In a pool cleaner this shaft takes the drive from a gear inside the body to a toothed ring in the wheel. Positions are from the cleaner's middle plane. The gear has a splined socket from 41.3 to 57.3 mm, made for the same ten-tooth, module 1 form that the ring needs; another shaft fills the socket up to 41 mm.

Two plain bearings with 13.2 mm bores stand at 66.5 to 81.5 mm and at 96.5 to 111.5 mm, and must also locate the shaft endways. The wheel's ring has 158 internal teeth, starts at 122 mm and is closed by the wheel's disc at 140 mm; its axis is 74.15 mm from the shaft's. Its teeth are cut for a pinion with a profile shift of 0.6: at the open edge their tips lie 78.45 mm and their roots 80.8 mm from the ring's axis, and the gaps are 2.15 mm wide on the pitch circle. A jammed wheel puts 253 N on the ring's pitch circle and 1.27 N m through the shaft. It works under water without grease, at 220 rpm; 50,000 a year.

The ring sits 10.5 mm outside the last bearing, so the shaft must be stiff as well as strong when wet. PBT with 30 % glass is both and hardly swells.

The shaft is 93.4 mm long and 13 mm thick. Both ends carry the same ten teeth, 16 mm long: one set is the spline, the other the pinion, which reaches 13 mm into the ring. Their ends are chamfered to find the way in.

The weakest section is the root of the pinion, 8.5 mm across with a 4.7 mm hole. A jam loads it with 269 N, including the push that parts the teeth, 9.5 mm further out. That gives about 47 MPa in bending, and 51 MPa together with the 12 MPa of shear from the twist. PBT with 30 % glass breaks at 120 to 140 MPa.

Two collars, 17.5 mm across, stand just inside the bearings with 0.2 mm of play and locate the shaft both ways. Core holes from each end leave only a 3 mm web solid in the middle, as a solid 13 mm bar would sink and spoil the journals.

The model, in CadQuery:

```python
"""Right shaft. Its axis is z: z = 0 is the inner end, 41.6 mm from the cleaner's middle plane, and z runs out toward the wheel."""

import math
import cadquery as cq

WALL = 2.5
PLAY = 0.2  # of a moulded running fit
WHEEL_MODULE = 1
SHAFT_T = 10
SHAFT_SHIFT = 0.6
SHAFT_ROOT_R, SHAFT_TIP_R = 4.25, 6.48
SHAFT_D, SHAFT_END_X, TEETH_L, COLLAR_D, SHAFT_CORE_D = 13, 135, 16, 17.5, 5
BUSH_W = 15
BUSH_X = (66.5, 96.5)
SPLINE_X = 41.6


def polar(radius, angle):
    return radius * math.cos(math.radians(angle)), radius * math.sin(math.radians(angle))


def turned(corners):
    """A half section (radius, z) turned about z."""
    return cq.Workplane("XZ").polyline(corners).close().revolve(360, (0, 0, 0), (0, 1, 0))


def tooth_outline(module, teeth, tip, root, shift=0.0, thin=0.0, z=0.0):
    """Involute teeth of 20 degrees between two radii, one centred on x; each is thinner than nominal by thin."""
    pressure, pitch = math.radians(20), module * teeth / 2
    base = pitch * math.cos(pressure)
    involute = lambda angle: math.tan(angle) - angle
    at_base = (module * (math.pi / 2 + 2 * shift * math.tan(pressure)) - thin) / (2 * pitch) + involute(pressure)
    half = lambda r: math.degrees(at_base - involute(math.acos(min(base / r, 1))))
    low = max(base, root)
    middle_r = (low + tip) / 2
    path = cq.Workplane("XY", origin=(0, 0, z))
    for k in range(teeth):
        point = lambda r, side, at=360 * k / teeth: polar(r, at + side * half(r))
        path = path.lineTo(*point(root, -1)) if k else path.moveTo(*point(root, -1))
        if low > root:
            path = path.lineTo(*point(low, -1))
        path = (
            path.threePointArc(point(middle_r, -1), point(tip, -1))
            .lineTo(*point(tip, 1))
            .threePointArc(point(middle_r, 1), point(low, 1))
        )
        if low > root:
            path = path.lineTo(*point(root, 1))
    return path.close().val()


def shaft_teeth(start, end):
    """The pinion and spline of the drive shafts, drafted toward the end: thinner and lower there."""
    lean = abs(end - start) * math.tan(math.radians(0.52))
    first = tooth_outline(WHEEL_MODULE, SHAFT_T, SHAFT_TIP_R, SHAFT_ROOT_R, SHAFT_SHIFT, 0, start)
    last = tooth_outline(WHEEL_MODULE, SHAFT_T, SHAFT_TIP_R - lean, SHAFT_ROOT_R - lean, SHAFT_SHIFT, 2 * lean, end)
    return cq.Workplane(obj=cq.Solid.makeLoft([first, last], True))


def shaft_core(face, floor):
    """The core pin's hole in a shaft's end, with a chamfer."""
    r, lead = SHAFT_CORE_D / 2, math.copysign(0.3, floor - face)
    return turned([(0, face), (r + 0.3, face), (r, face + lead), (r - abs(floor - face) * math.tan(math.radians(0.52)), floor), (0, floor)])


inner, outer, end = TEETH_L, SHAFT_END_X - SPLINE_X - TEETH_L, SHAFT_END_X - SPLINE_X
shaft = (
    cq.Workplane("XY", origin=(0, 0, inner))
    .circle(SHAFT_D / 2)
    .extrude(outer - inner)
    .union(shaft_teeth(inner, 0))
    .union(shaft_teeth(outer, end))
)
# the teeth are chamfered, to find their way into the spline and the ring gear
shaft = shaft.intersect(
    turned([(0, 0), (SHAFT_TIP_R - 0.7, 0), (COLLAR_D / 2, 3), (COLLAR_D / 2, end - 3), (SHAFT_TIP_R - 0.7, end), (0, end)])
)
# two collars locate it between the bearings
for x in (BUSH_X[0] + BUSH_W + PLAY, BUSH_X[1] - PLAY - WALL):
    shaft = shaft.union(cq.Workplane("XY", origin=(0, 0, x - SPLINE_X)).circle(COLLAR_D / 2).extrude(WALL))
shaft = shaft.cut(shaft_core(0, end / 2 - 1.5)).cut(shaft_core(end, end / 2 + 1.5))

result = shaft
```
